Please design the cover that closes and mounts a hobby servo. Sizes in mm; x from the case's centre, z from its base.

- Seam with the case at z 27.8, outline 41 x 20 at most. The case's lip, 38.68 x 17.68 and 0.6 high, enters the cover and locates it; its corners are cut away at radius 1.91 round the screws.
- Four 2 mm thread-forming screws rise at x ±18.1, y ±7.6 to z 33.5.
- Rubber cushions at 49.4 x 9.8 need 4.4 holes, open outward, in ears from z 30.7 to 33.5.
- Output bearing, 10 outside, at x 10.5, z 37.2 to 40.2, carries 100 N.
- Two 1.5 gear pins, x -0.5 and -9.5, end at z 38.4 and need steadying. Their gears' hubs end at z 35.1 (in a cup 9.2 across) and 36.9. The cup is the wheel of the third gear, on the pin at x -0.5: radius 7.35, z 33.6 to 36.9.
- Output wheel: radius 8.66, x 10.5, z 28.7 to 33.1. Its lug, 3.3 wide, reaches radius 7.2 and z 36.7, and must stop 100° either side of +x against 0.49 N m.
- The horn turns above z 41.4.
- A self-adhesive label, 11.3 along x, 15.6 across and 0.2 thick, goes on top, centred at x -8.4.

Yearly need: 100,000.

The bearing, both pin sockets and the stops must agree with each other, so one mould core forms them all. The material is glass-filled nylon, stiff enough for the bearing and good for formed threads. The mould parts through the middle of the ears, so the outside drafts both ways.

A 1.1 mm wall leaves the output wheel just under 0.2 mm on each side. The bearing seat is 10.08 mm with eight crush ribs, 0.1 mm tight over them. The ribs take up moulding scatter that would leave a plain bore loose or split it.

Bosses come down to the gears. The pins enter them by 3.2 and 1.4 mm, of which the sockets' lead-ins and the pins' own 0.15 mm chamfers leave 2.75 and 1.05 mm to hold them. Each stop is backed by a buttress. The lug meets it over 1.9 x 2 mm at a radius of about 6.25 mm: 490 / 6.25 = 78 N, or 21 MPa. The screws get 1.7 mm pilots and reach 5.7 mm into them.

The model, in build123d:

```python
"""Top cover."""

from math import cos, pi, radians, sin, tan
from build123d import *

LENGTH, WIDTH, HEIGHT = 41, 20, 41
CORNER_R, EDGE_R, DRAFT = 1.4, 0.5, 0.6
TOP_SEAM_Z = 27.8
SEAM_BREAK = 0.15
NICK_X, NICK_L, NICK_DEPTH = -5.6, 1.2, 0.35  # a small notch in the top seam
SHOULDER_Z, RAMP_TOP_X, TOP_Z = 36.5, -2.2, 39.1  # the top rises from the label end, then runs level
SLOPE_Z, SLOPE_TOP_X = 34.4, 18.4  # the output end leans in above its ear
COVER_WALL = 1.1
ROOF_WALL = 1
CEILING_Z = TOP_Z - ROOF_WALL
DECK_Z, DECK_T = 24.6, 1.7
UNDER_DECK_Z = DECK_Z - DECK_T
SCREW_X = 18.1
SCREW_Y = 7.6
COLUMN_R = 1.85
ROOT_R, ROOM_CORNER_R = 0.3, 0.4
TIP_ROOM = 0.2
LEAD_IN = 0.3
EAR_SPAN, EAR_W, EAR_T, EAR_Z = 55.4, 17.4, 2.8, 33.5
EAR_MID_Z = EAR_Z - EAR_T / 2
EAR_R, EAR_EDGE_R, EAR_ROOT_R = 1.2, 0.25, 1
EAR_HOLE_D, EAR_PITCH_X, EAR_PITCH_Y = 4.4, 49.4, 9.8
EAR_SLOT_W, EAR_SLOT_R = 2.6, 0.45
BEAD_W, BEAD_OUT, BEAD_H = 1.9, 1.5, 1.1
PIP_D, PIP_L = 1.4, 0.5
PAD_Z, PAD_W, PAD_FOOT_W, PAD_R, PAD_EDGE_R = 39.5, 17.6, 17.9, 0.9, 0.25
PAD_FOOT_X, PAD_FRONT_X, PAD_BACK_X = -16.8, -15.3, -1.7
GUSSET_W, GUSSET_PITCH, GUSSET_TOE_X, GUSSET_DROP = 2, 10, -20.3, 0.2
PLATE_FRONT_X, BRIDGE_W = -0.6, 2.2
PLATE_BACK_X, PLATE_R = 17.6, 7
LABEL_L = 11.3
LABEL_W = 15.6
LABEL_R = 0.5
LABEL_X, LABEL_PLAY, RECESS_DEPTH = -8.4, 0.1, 0.3
TOWER_D, TOWER_HOLE_D = 12.6, 7.6
MESH_2 = (0.3, 10, 50, 25, 0.3, 0.1)
MESH_3 = (0.5, 8, 28, 25, 0.3, 0.2)
MESH_4 = (0.55, 10, 30, 25, 0.25, 0.05)


def centres(mesh):
    return mesh[0] * (mesh[1] + mesh[2]) / 2


def wheel_tip_r(mesh):
    return mesh[0] * (mesh[2] / 2 + 1 - mesh[4])


OUTPUT_X = 10.5
LONG_PIN_X = OUTPUT_X - centres(MESH_4)
SHORT_PIN_X = LONG_PIN_X - centres(MESH_2)
TRAVEL = 100  # each way to the stops, of which the controller uses 90
PIN_D = 1.5
LONG_PIN_L = 15.5
PIN_ROOM = 0.15
PIN_TOP_Z = UNDER_DECK_Z + LONG_PIN_L
PIN_SOCKET_D = PIN_D + 0.01
PIN_LEAD_IN = 0.2
PIN_BOSS_D = 3.6
SLIM_BOSS_D = 3.1
LONG_BOSS_Z = 35.2
SHORT_BOSS_Z = 37
BEARING_D = 10
BEARING_W = 3
UPPER_BEARING_Z = 37.2
CRUSH_R, CRUSH_NOSE = 0.3, 0.5
OUTER_RIBS, OUTER_PLAY, OUTER_GRIP = 8, 0.08, 0.1  # on the diameter: between the ribs, and over them
LUG_W = 3.3
LUG_R = 7.2
STOP_T, STOP_R, STOP_Z, BUTTRESS_R, BUTTRESS_L = 1.8, 5.3, 34.7, 8, 3.3
HEEL_R, HEEL_L = 2, 4.6
CASE_SCREW = (2, 32, 3.2, 1.3)
PILOT = 0.85
PILOT_END_Z = 35.4
CORNERS = [(sx * SCREW_X, sy * SCREW_Y) for sx in (-1, 1) for sy in (-1, 1)]
ON_BASE = (Align.CENTER, Align.CENTER, Align.MIN)


def level(z):
    return Plane.XY.offset(z)


def polar(r, angle):
    return r * cos(angle), r * sin(angle)


def lean(height):
    """What the draft takes from one side over a height."""
    return height * tan(radians(DRAFT))


def turned(points, at=(0, 0), mode=Mode.ADD):
    """Revolves a half section of (radius, z) about the upright through a point. A third number rounds that corner."""
    with BuildSketch(Plane((*at, 0), x_dir=(1, 0, 0), z_dir=(0, -1, 0))) as section:
        Polygon(*[point[:2] for point in points], align=None)
        for r, z, rounding in [point for point in points if len(point) == 3]:
            fillet(section.vertices().sort_by_distance((r, z, 0))[0], rounding)
    revolve(section.sketch, Axis((*at, 0), (0, 0, 1)), mode=mode)


def socket(d, mouth_z, floor_z, at=(0, 0), lead=LEAD_IN):
    """Sinks a round hole with a lead-in at its mouth."""
    way = 1 if floor_z > mouth_z else -1
    turned([(0, mouth_z), (d / 2 + lead, mouth_z), (d / 2, mouth_z + way * lead), (d / 2, floor_z), (0, floor_z)], at, Mode.SUBTRACT)


def rib(foot_z, nose_z, at):
    """A round upright rib, tapered toward the side from which its mate comes."""
    taper_z = nose_z + (CRUSH_NOSE if foot_z > nose_z else -CRUSH_NOSE)
    turned([(0, foot_z), (CRUSH_R, foot_z), (CRUSH_R, taper_z), (CRUSH_R / 3, nose_z), (0, nose_z)], at)


def crush_ribs(count, pitch_r, foot_z, nose_z, at):
    """A ring of ribs along a bearing seat."""
    for k in range(count):
        x, y = polar(pitch_r, 2 * pi * (k + 0.5) / count)
        rib(foot_z, nose_z, (at[0] + x, at[1] + y))


def bearing_pocket(mouth_z, at=(0, 0)):
    """The seat of an outer ring, open downward."""
    socket(BEARING_D + OUTER_PLAY, mouth_z, mouth_z + BEARING_W, at)
    crush_ribs(OUTER_RIBS, (BEARING_D - OUTER_GRIP) / 2 + CRUSH_R, mouth_z + BEARING_W, mouth_z + LEAD_IN, at)


def case_outline(z, inset=0):
    with BuildSketch(level(z)) as outline:
        RectangleRounded(LENGTH - 2 * inset, WIDTH - 2 * inset, max(CORNER_R - inset, 0.5))
    return outline.sketch


def room_outline(z, inset, column_r, corner_r=ROOM_CORNER_R):
    """The inside of a shell, with the four screw columns standing in its corners."""
    with BuildSketch(level(z)) as outline:
        Rectangle(LENGTH - 2 * inset, WIDTH - 2 * inset)
        with GridLocations(2 * SCREW_X + WIDTH / 2, 2 * SCREW_Y + WIDTH / 2, 2, 2):
            RectangleRounded(WIDTH / 2 + 2 * column_r, WIDTH / 2 + 2 * column_r, column_r, mode=Mode.SUBTRACT)
        if corner_r:
            fillet([v for v in outline.vertices() if min(LENGTH / 2 - abs(v.X), WIDTH / 2 - abs(v.Y)) < inset + 0.01], corner_r)
    return outline.sketch


def room(mouth_z, end_z, inset, column_r):
    """The drafted hollow of a shell, rounded at its closed end."""
    narrower = lean(abs(end_z - mouth_z))
    with BuildPart() as hollow:
        loft([room_outline(mouth_z, inset, column_r), room_outline(end_z, inset + narrower, column_r + narrower)], ruled=True)
        fillet(hollow.edges().group_by(Axis.Z)[-1 if end_z > mouth_z else 0], ROOT_R)
    return hollow.part


def under_roof(wall=0):
    """All that lies a wall's thickness under the top cover's ramp, level top and leaning end."""
    with BuildPart() as space:
        with BuildSketch(Plane.XZ):
            Polygon((-LENGTH / 2, 0), (LENGTH / 2, 0), (LENGTH / 2, SLOPE_Z), (SLOPE_TOP_X, TOP_Z), (RAMP_TOP_X, TOP_Z), (-LENGTH / 2, SHOULDER_Z), align=None)
            if wall:
                offset(amount=-wall, kind=Kind.INTERSECTION)
        extrude(amount=WIDTH, both=True)
    return space.part


def pad(wall=0):
    """The label pad with its leaning front, or the hollow that a wall leaves in it."""
    foot = (SHOULDER_Z - wall, PAD_FOOT_X + 0.8 * wall, PAD_FOOT_W)
    top = (PAD_Z - (PAD_Z - CEILING_Z) * wall / ROOF_WALL, PAD_FRONT_X + 0.4 * wall, PAD_W)
    with BuildPart() as block:
        for z, front_x, width in (foot, top):
            with BuildSketch(level(z)), Locations((front_x, 0)):
                RectangleRounded(PAD_BACK_X + wall - front_x, width - 2 * wall, PAD_R, align=(Align.MIN, Align.CENTER))
        loft(ruled=True)
        if not wall:
            fillet(block.edges().group_by(Axis.Z)[-1], PAD_EDGE_R)
    return block.part


def gear_room():
    with BuildPart() as hollow:
        add(room(TOP_SEAM_Z, TOP_Z, COVER_WALL, COLUMN_R))
        add(under_roof(ROOF_WALL), mode=Mode.INTERSECT)
        add(pad(ROOF_WALL))
    return hollow.part


def ear():
    """The ear at the output end, with its root fillet and bead."""
    root_x, wall_x, under_z = LENGTH / 2 - COVER_WALL / 2, LENGTH / 2 - lean(EAR_T), EAR_Z - EAR_T
    with BuildPart() as part:
        with BuildSketch(level(under_z)) as plan:
            with Locations((root_x, 0)):
                Rectangle(EAR_SPAN / 2 - root_x, EAR_W, align=(Align.MIN, Align.CENTER))
            fillet(plan.vertices().group_by(Axis.X)[-1], EAR_R)
            with Locations((EAR_PITCH_X / 2, EAR_PITCH_Y / 2), (EAR_PITCH_X / 2, -EAR_PITCH_Y / 2)):
                Circle(EAR_HOLE_D / 2, mode=Mode.SUBTRACT)
                Rectangle(EAR_HOLE_D, EAR_SLOT_W, align=(Align.MIN, Align.CENTER), mode=Mode.SUBTRACT)
            fillet([v for v in plan.vertices() if abs(abs(abs(v.Y) - EAR_PITCH_Y / 2) - EAR_SLOT_W / 2) < 0.01], EAR_SLOT_R)
        extrude(amount=EAR_T)
        rims = part.edges().group_by(Axis.Z)
        fillet([e for e in rims[0] + rims[-1] if e.center().X > root_x + 0.01], EAR_EDGE_R)
        with BuildSketch(Plane.XZ):
            with Locations((root_x, under_z)):
                Rectangle(wall_x + EAR_ROOT_R - root_x, EAR_ROOT_R, align=(Align.MIN, Align.MAX))
            with Locations((wall_x + EAR_ROOT_R - 0.05, under_z - EAR_ROOT_R + 0.01)):
                Circle(EAR_ROOT_R, mode=Mode.SUBTRACT)
        extrude(amount=EAR_W / 2 - EAR_EDGE_R, both=True)
        for z, reach, width in ((EAR_Z, BEAD_OUT, BEAD_W), (EAR_Z + BEAD_H, BEAD_OUT / 5, BEAD_W * 0.6)):
            with BuildSketch(level(z)):
                with BuildLine():
                    nose_x = LENGTH / 2 + reach - width / 2
                    Polyline((nose_x, width / 2), (root_x, width / 2), (root_x, -width / 2), (nose_x, -width / 2))
                    ThreePointArc((nose_x, -width / 2), (nose_x + width / 2, 0), (nose_x, width / 2))
                make_face()
        loft(ruled=True)
    return part.part


with BuildPart() as cover:
    # Shell, widest at the mould's parting through the ears
    extrude(case_outline(EAR_MID_Z), PAD_Z - EAR_MID_Z, taper=DRAFT)
    add(under_roof(), mode=Mode.INTERSECT)
    ramp, top, slope = [cover.faces().sort_by_distance(on)[0] for on in ((RAMP_TOP_X - 1, 0, TOP_Z), (0, 0, TOP_Z), (LENGTH / 2, 0, TOP_Z))]
    fillet([e for e in {*ramp.edges(), *top.edges(), *slope.edges()} if abs(e.center().X - RAMP_TOP_X) > 0.01], EDGE_R)
    loft([case_outline(TOP_SEAM_Z, lean(EAR_MID_Z - TOP_SEAM_Z)), case_outline(EAR_MID_Z)], ruled=True)
    chamfer(cover.edges().group_by(Axis.Z)[0], SEAM_BREAK)
    with PolarLocations(0, 2):
        add(ear())
    with Locations(Plane.YZ.offset(-EAR_SPAN / 2).shift_origin((-EAR_SPAN / 2, 0, EAR_MID_Z))):
        Cylinder(PIP_D / 2, 2 * PIP_L)  # stub of the gate
    with Locations((NICK_X, -WIDTH / 2, TOP_SEAM_Z)):
        Box(NICK_L, 2 * NICK_DEPTH, NICK_DEPTH, align=ON_BASE, mode=Mode.SUBTRACT)

    # Label pad with its gussets and recess, tower plate, bridge and tower
    add(pad())
    with BuildSketch(*[Plane.XZ.offset(side * GUSSET_PITCH / 2) for side in (-1, 1)]):
        Polygon((GUSSET_TOE_X, SHOULDER_Z), (GUSSET_TOE_X, SHOULDER_Z - EDGE_R), (PAD_FRONT_X + PAD_R, SHOULDER_Z - EDGE_R),
                (PAD_FRONT_X, PAD_Z - GUSSET_DROP), align=None)
    extrude(amount=GUSSET_W / 2, both=True)
    with BuildSketch(level(TOP_Z)) as plate:
        with Locations((PLATE_FRONT_X, 0)):
            Rectangle(PLATE_BACK_X - PLATE_FRONT_X, PAD_W, align=(Align.MIN, Align.CENTER))
        fillet(plate.vertices().group_by(Axis.X)[-1], PLATE_R)
        with Locations((PAD_BACK_X - EDGE_R, 0)):
            Rectangle(PLATE_FRONT_X - PAD_BACK_X + EDGE_R, BRIDGE_W, align=(Align.MIN, Align.CENTER))
    extrude(amount=PAD_Z - TOP_Z)
    with BuildSketch(level(PAD_Z)), Locations((LABEL_X, 0)):
        RectangleRounded(LABEL_L + 2 * LABEL_PLAY, LABEL_W + 2 * LABEL_PLAY, LABEL_R)
    extrude(amount=-RECESS_DEPTH, mode=Mode.SUBTRACT)
    turned([(0, PAD_Z), (TOWER_D / 2, PAD_Z), (TOWER_D / 2 - lean(HEIGHT - PAD_Z), HEIGHT - LEAD_IN), (TOWER_D / 2 - LEAD_IN, HEIGHT), (0, HEIGHT)], (OUTPUT_X, 0))

    # Gear room
    add(gear_room(), mode=Mode.SUBTRACT)
    for corner in CORNERS:
        socket(PILOT * CASE_SCREW[0], TOP_SEAM_Z, PILOT_END_Z, corner)

    # Two travel stops with buttress and heel, cut back for the third gear, the bearing pocket and the pin sockets
    with Locations((OUTPUT_X, 0, UPPER_BEARING_Z)):
        Cylinder(TOWER_D / 2 - LEAD_IN, CEILING_Z - UPPER_BEARING_Z, align=ON_BASE)
    for side in (-1, 1):
        blocks = ((STOP_Z, STOP_R, WIDTH / 2 - TIP_ROOM, STOP_T), (STOP_Z, STOP_R, BUTTRESS_R, BUTTRESS_L), (UPPER_BEARING_Z, HEEL_R, LUG_R, HEEL_L))
        for z, inner, outer, length in blocks:
            with BuildSketch(level(z)), Locations(Location((OUTPUT_X, 0), side * TRAVEL)), Locations((inner, side * (LUG_W + length) / 2)):
                Rectangle(outer - inner, length, align=(Align.MIN, Align.CENTER))
            extrude(amount=CEILING_Z - z, taper=-DRAFT)
    with BuildSketch(level(UPPER_BEARING_Z)), Locations((LONG_PIN_X, 0)):
        Circle(wheel_tip_r(MESH_3) + TIP_ROOM)
    extrude(amount=STOP_Z - UPPER_BEARING_Z, taper=-DRAFT, mode=Mode.SUBTRACT)
    bearing_pocket(UPPER_BEARING_Z, (OUTPUT_X, 0))
    with Locations((OUTPUT_X, 0, UPPER_BEARING_Z)):
        Cylinder(TOWER_HOLE_D / 2, HEIGHT - UPPER_BEARING_Z, align=ON_BASE, mode=Mode.SUBTRACT)
    for x, boss_d, z, lead in ((LONG_PIN_X, PIN_BOSS_D, LONG_BOSS_Z, LEAD_IN), (SHORT_PIN_X, SLIM_BOSS_D, SHORT_BOSS_Z, PIN_LEAD_IN)):
        turned([(0, z), (boss_d / 2, z), (boss_d / 2 + lean(CEILING_Z - z), CEILING_Z), (0, CEILING_Z)], (x, 0))
        socket(PIN_SOCKET_D, z, PIN_TOP_Z + PIN_ROOM, (x, 0), lead)

result = cover.part
```
